Three tubes meet a rotary valve in this part: outlet at 0 degrees, inlet at 90 and burette at 180. They carry strong acids, alkalis and solvents at up to 6.3 bar. The datum is the top plane of the valve's body, a round pedestal of 25 mm. Flush with it lies a lapped ceramic disc, which a spring presses upward with 276 N on a face of 11 mm. The disc has 1.6 mm holes on the axis for the burette, 3.2 mm out at 0 degrees for the outlet, and 3.2 mm out at 90 degrees for the inlet. A 2 mm pin at 3.6 mm radius and 225 degrees stops it from turning, and enters this part by 3 mm. Three M3 screws rise through the pedestal at 9.5 mm radius, at 45, 135 and 270 degrees, into a clamping cap above. The tubes have flangeless M6 fittings. 1,500 a year are needed.

Every wetted surface here meets any reagent, so the part is solid PTFE, turned from bar. PTFE creeps, which is why it is clamped between pedestal and cap and not hung from its own threads.

It is 37 mm across and 17 mm high. A skirt 6 mm deep fits over the pedestal and centres it. The disc seals straight on the flat face inside, without a gasket. That face is finished last, after the drilling, so no burr is left on it.

Three flat-bottomed M6 ports, 8.5 mm deep from their spot faces, lie 5 mm above the sealing face. Ways of 1.5 mm run on from them and meet 1.6 mm holes from the face. The screws pass between the ports with over 2 mm of wall.

The pin's hole is 1.95 mm, a press fit, so the pin stays with the head. A recess of 8 mm in the top centres the cap.

The model, in FreeCAD:

```python
"""Valve head. Its origin is on the axis at the skirt's lower end, so the datum, the pedestal's top plane, is at z = 6."""

import math
import FreeCAD as App
import Part
from FreeCAD import Vector


def slope(degrees):
    return math.tan(math.radians(degrees))


def polar(radius, degrees):
    return radius * math.cos(math.radians(degrees)), radius * math.sin(math.radians(degrees))


CLEAR = {3: 3.4, 4: 4.5, 5: 5.5, 6: 6.6}
PITCH = {3: 0.5, 4: 0.7, 5: 0.8, 6: 1}
POINT = slope(31)  # length of a drill's point for each mm of its radius
PEDESTAL_D = 25
VALVE_SKIRT = 6
VALVE_HEAD_D = 37
VALVE_HEAD_Z = (217, 234)
PORT_Z = 228
PORT_ANGLES = (0, 90, 180)
VALVE_FACE, VALVE_PILOT = VALVE_HEAD_Z[0] + VALVE_SKIRT, (8, 1.5)
WAY_D, WAY_R, STATOR_PIN = 1.5, 3.2, polar(3.6, 225)
WAYS, WAY_RISE, PORT_ENDS, PIN_HOLES = [(0, 0), (WAY_R, 0), (0, WAY_R)], PORT_Z - VALVE_FACE + 0.9, (WAY_R + 0.2, WAY_R + 0.2, 0.2), ((1.95, 3.2), (2.05, 3.2))  # the pin is tight in the head and free in the stator
PORT_DEEP, PORT_THREAD, PORT_SPOT = 8.5, 6.5, (10, 1)  # flat-bottomed M6 ports for flangeless tube nuts; on the valve each has a spot face
PORT_R = VALVE_HEAD_D / 2 - PORT_SPOT[1]
TIE_SCREWS = [polar(9.5, a) for a in (45, 135, 270)]


def turned(profile):
    """Revolves corners (radius, z) about the z axis."""
    points = [Vector(r, 0, z) for r, z in profile]
    face = Part.Face(Part.makePolygon(points + points[:1]))
    return face.revolve(Vector(0, 0, 0), Vector(0, 0, 1), 360)


def holes(places, d, z0, z1):
    return [Part.makeCylinder(d / 2, z1 - z0, Vector(x, y, z0)) for x, y in places]


def drilled(at, way, d, depth):
    """A hole from a point along a direction, ending in the drill's point."""
    bit = turned([(0, 0), (d / 2, 0), (d / 2, depth), (0, depth + d / 2 * POINT)])
    bit.Placement = App.Placement(Vector(*at), App.Rotation(Vector(0, 0, 1), Vector(*way)))
    return bit


def across(at, way, d, depth):
    return Part.makeCylinder(d / 2, depth, Vector(*at), Vector(*way))


def inward(radius, degrees, z):
    """The point on a round face at that angle, and the way from there to the axis."""
    return (*polar(radius, degrees), z), (*polar(-1, degrees), 0)


VALVE_HEAD_H, SKIRT_R = VALVE_HEAD_Z[1] - VALVE_HEAD_Z[0], PEDESTAL_D / 2 + 0.05
VALVE_HEAD_PROFILE = [(0, VALVE_SKIRT), (SKIRT_R, VALVE_SKIRT), (SKIRT_R, 0.5), (SKIRT_R + 0.5, 0), (VALVE_HEAD_D / 2 - 0.5, 0), (VALVE_HEAD_D / 2, 0.5), (VALVE_HEAD_D / 2, VALVE_HEAD_H - 0.3), (VALVE_HEAD_D / 2 - 0.3, VALVE_HEAD_H), (0, VALVE_HEAD_H)]


def port(at, way, length):
    """A flat-bottomed M6 port for a flangeless tube nut, and its way, which ends this far in."""
    return [
        across(at, way, 6 - PITCH[6], PORT_DEEP),
        across(at, way, 6, PORT_THREAD),
        drilled(at, way, WAY_D, length),
    ]


face, z = VALVE_SKIRT, PORT_Z - VALVE_HEAD_Z[0]
head = turned(VALVE_HEAD_PROFILE)
cuts = holes([(0, 0)], VALVE_PILOT[0], VALVE_HEAD_H - VALVE_PILOT[1], VALVE_HEAD_H)
for at in WAYS:
    cuts.append(drilled((*at, face), (0, 0, 1), WAY_D + 0.1, WAY_RISE))
cuts.append(drilled((*STATOR_PIN, face), (0, 0, 1), *PIN_HOLES[0]))
for angle, reach in zip(PORT_ANGLES, PORT_ENDS):
    cuts.append(across(*inward(VALVE_HEAD_D / 2, angle, z), *PORT_SPOT))
    cuts += port(*inward(PORT_R, angle, z), PORT_R - reach)
cuts += holes(TIE_SCREWS, CLEAR[3], face, VALVE_HEAD_H)
for tool in cuts:
    head = head.cut(tool)

result = head.removeSplitter()
Part.show(result)
```
